One of two small motors in a robot's forearm must sit 3 mm further out than the other, so that its belt pulley lines up with the pulley that it drives. The forearm's flat cheek has a window of 48 × 45 mm for the motor and two M4 threads, 64 mm apart along the window's long side and centred on it. The motor, 40 mm square, hangs from a slotted plate of 80 × 46 mm that uses the same threads and slides 1.5 mm each way to tension the belt. Belt pull reaches 77 N at peak. Supply what goes between cheek and plate, 150 a year.

What is missing is 3 mm of flat, stiff packing. Sheet steel of 3.04 mm gives that height as it comes, so the piece is a laser-cut S235 frame with no machining, tumbled and zinc plated.

Its opening repeats the cheek's window, 48 × 45 mm with 5 mm corners. The motor can then pass through and slide for belt tension without touching the frame. One closed frame replaces two loose strips, which a fitter would have to hold in place while setting the motor.

The outline is 80 × 54 mm with 12 mm corners. It matches the motor plate's length, and leaves 16 mm at each end, where the screws press, and 4.5 mm along the sides. The two 4.5 mm holes are 64 mm apart, in the middle of those ends. The motor plate's own screws clamp the frame, so it needs no fastening of its own.

CAD program (FreeCAD, mm):

```python
"""Bend motor spacer."""

import FreeCAD as App
import Part
from FreeCAD import Vector

CLEARANCE = {3: 3.4, 4: 4.5, 5: 5.5, 6: 6.6, 8: 9, 10: 11, 12: 13.5, 16: 18}
SHEET = 3.04
MOTOR_PLATE, MOTOR_PLATE_PITCH = (80, 46), 64
BEND_LIFT = SHEET  # by which this motor and its belt stand further out than the other motor and its belt


def prism(length, width, corner, height):
    """A centred block with rounded upright edges."""
    block = Part.makeBox(length, width, height, Vector(-length / 2, -width / 2, 0))
    upright = [e for e in block.Edges if e.BoundBox.ZLength > height / 2]
    return block.makeFillet(corner, upright)


WINDOW_HEIGHT = 45
MOTOR_WINDOW = 48

spacer = prism(MOTOR_PLATE[0], WINDOW_HEIGHT + 9, 12, BEND_LIFT)
window = prism(MOTOR_WINDOW, WINDOW_HEIGHT, 5, BEND_LIFT)
holes = [
    Part.makeCylinder(CLEARANCE[4] / 2, BEND_LIFT, Vector(x, 0, 0))
    for x in (MOTOR_PLATE_PITCH / 2, -MOTOR_PLATE_PITCH / 2)
]

result = spacer.cut([window, *holes])
Part.show(result)
```
